This part closes the front end of a welded steel hull on a tracked carrier that works in wet, gritty water mains.

- The hull is 440 mm wide outside and runs from 50 to 301.4 mm above the ground. Its lower corners have a 10 mm outside radius. The side walls are 4 mm steel and will be cut to this part's side profile.
- The tracks' front curves have a radius of 172.5 mm, centred 172.5 mm above the ground and 198 mm behind the hull's foremost face. A 20 degree ramp must meet the tracks before the hull.
- Inside, a flat equipment plate, 74 to 79 mm above the ground, ends 80 mm behind the foremost face.
- It carries a stop button (22.5 mm hole) on the centreline, 230 mm up, and a breather (40.5 mm hole) 130 mm to the right, 255 mm up. Both seal on a flat upright face.
- The joint to the hull must be watertight.
- Five a year.

The ramp decides the shape. A flat upright plate would put the hull's lower edge 198 mm ahead of the wheel centre, where it touches at 16 degrees. So the lower part goes back 74 mm at 45 degrees, and the edge then clears 37 degrees. The setback stops there because the equipment plate inside ends 80 mm behind the face.

Laser-cut 4 mm S235 with two bends does this in one piece. It matches the walls in thickness and needs no tooling of its own. The inside bend radius is 6 mm. Below the rake a short upright lip meets the floor, with its corners rounded to 10 mm like the hull's. All outer edges end in welds, and those on outside corners are dressed before painting.

Button and breather sit well above the upper bend, which lies about 140 mm up, so their seals have flat metal all round.

The model, in CadQuery:

```python
"""Front plate. Z points into the hull; the lower part is raked back between two bends."""

import math
import cadquery as cq

HEIGHT = 355
GASKET_GAP = 1.6
HULL_HALF = 220
HULL_T = 4
HULL_BEND = 6
RIM_H = 40
DECK_T = 8
LEDGE_Z = HEIGHT - DECK_T - GASKET_GAP - RIM_H
FLOOR_Z, WALL_TOP = 50, LEDGE_Z - HULL_T
NOSE_CHIN, NOSE_RAKE, NOSE_ANGLE = 18, 74, 45  # the tracks meet a ramp of up to 37 degrees before the hull does, but the hull is first to meet a sill 50 to 53 mm high, or one over 98 mm
STOP_Z = 230
STOP_HOLE = 22.5
VENT_X = 130
VENT_Z = 255
VENT_HOLE = 40.5


def shifted(places, x=0, y=0):
    return [(u + x, v + y) for u, v in places]


mitre = HULL_T * math.tan(math.radians(NOSE_ANGLE / 2))
knee, chin = (FLOOR_Z + NOSE_CHIN + NOSE_RAKE, HULL_T), (FLOOR_Z + NOSE_CHIN, NOSE_RAKE + HULL_T)
outer_knee, outer_chin = shifted([knee, chin], -mitre, -HULL_T)

plate = (
    cq.Workplane("YZ", origin=(-HULL_HALF, 0, 0))
    .polyline([(WALL_TOP, 0), (WALL_TOP, HULL_T), knee, chin, (FLOOR_Z, chin[1]), (FLOOR_Z, NOSE_RAKE), outer_chin, outer_knee])
    .close()
    .extrude(2 * HULL_HALF)
)
for corner, radius in ((knee, HULL_BEND), (outer_chin, HULL_BEND), (chin, HULL_BEND + HULL_T), (outer_knee, HULL_BEND + HULL_T)):
    plate = plate.edges("|X").edges(cq.selectors.NearestToPointSelector((0, *corner))).fillet(radius)
plate = plate.edges("|Z").edges("<Y").fillet(HULL_BEND + HULL_T)

vent = cq.Workplane("XY").center(VENT_X, VENT_Z).circle(VENT_HOLE / 2).extrude(HULL_T)
stop = cq.Workplane("XY").center(0, STOP_Z).circle(STOP_HOLE / 2).extrude(HULL_T)

result = plate.cut(vent).cut(stop)
```
